- Carries the output of a robot servo from its last gear to the user's hub, and turns the position magnet below.
- Datum: the servo's mounting face, z = 0, up positive (mm).
- Hub end: 6 mm D shaft up to z = 26, with a flat 12 long and 5.5 across.
- Upper bush: 6 bore, z = 0 to -4, flange at the bottom; it stops upward movement.
- Gear: 6.5 bore, hard, z = -12.4 to -19.4, pressed on from below. It stops downward movement.
- Lower bush: 6 bore, z = -19.7 to -23.7.
- Magnet holder: 5 bore, top face at z = -24.2, with 4.5 of depth free for the shaft.
- Loads: 5.9 N m, with 59 N sideways at z = 27.
- Indoors, partly exposed; 5,000 a year.

At the upper bush the shaft sees about 140 MPa of torsion, from 5.9 N m on a 5.97 mm section, and 76 MPa of bending, from 59 N × 27 mm. Hardened 42CrMo4 takes that with a good margin and gives the bushes a hard, ground surface. Nickel plating protects the exposed end.

Both journals are 5.97 mm, which runs in the bushes and slips into a hub. The gear's seat is a knurl 6.58 mm over the crests, so the gear slides freely over the lower journal before it grips.

An 8 mm collar fills the space between gear and upper bush. It is the stop for pressing the gear on, and it bears on the bush's flange when the shaft is pulled up.

The tail is 4.97 mm across and 3.6 mm long. Its shoulder sets the magnet's height without any measuring.

The part in CadQuery (millimetres):

```python
"""Output shaft. Here z = 0 is the underside of the servo's case; the mounting face, the brief's datum, is at LID_TOP = 21.7."""

import cadquery as cq

CASE_H = 18
LEAD_IN, BREAK = 0.3, 0.2  # chamfers of seats and of plain edges
LID_T = 2
LID_BOSS_H = 1.7
LID_TOP = CASE_H + LID_T + LID_BOSS_H

OUTPUT_GEAR_WIDTH = 7
OUTPUT_BORE = 6.5
KNURL_GRIP = 0.08
PAD_TOP = 2.1
LAND = 0.2
OUTPUT_Z = PAD_TOP + LAND
SHAFT_D = 6
BUSH_L = 4
LID_BUSH_Z = LID_TOP - BUSH_L
SHAFT_TOP = LID_TOP + 26
FLAT_L, FLAT_ACROSS = 12, 5.5  # 6 mm D shaft
JOURNAL_D = 5.97  # runs in both bushes and slips into the hub
COLLAR_D = 8
TAIL_D, TAIL_L, TAIL_Z, TAIL_PLAY = 5, 3.6, -2.5, 0.03


def turned(*outline):
    """A solid of revolution about Z, from the (radius, z) corners of its section."""
    return cq.Workplane("XZ").polyline(outline).close().revolve(360, (0, 0, 0), (0, 1, 0))


tail, journal, seat, collar = (TAIL_D - TAIL_PLAY) / 2, JOURNAL_D / 2, (OUTPUT_BORE + KNURL_GRIP) / 2, COLLAR_D / 2
foot, shoulder = TAIL_Z - TAIL_L, OUTPUT_Z + OUTPUT_GEAR_WIDTH
shaft = turned((0, foot), (tail - LEAD_IN, foot), (tail, foot + LEAD_IN), (tail, TAIL_Z), (journal - BREAK, TAIL_Z),
               (journal, TAIL_Z + BREAK), (journal, OUTPUT_Z), (seat, OUTPUT_Z + LEAD_IN), (seat, shoulder),
               (collar, shoulder), (collar, LID_BUSH_Z - BREAK), (collar - BREAK, LID_BUSH_Z), (journal, LID_BUSH_Z),
               (journal, SHAFT_TOP - LEAD_IN), (journal - LEAD_IN, SHAFT_TOP), (0, SHAFT_TOP))
flat = (
    cq.Workplane("XY", origin=(FLAT_ACROSS - SHAFT_D / 2 + 1, 0, SHAFT_TOP - FLAT_L))
    .box(2, SHAFT_D, FLAT_L, centered=(True, True, False))
)

result = shaft.cut(flat)
```
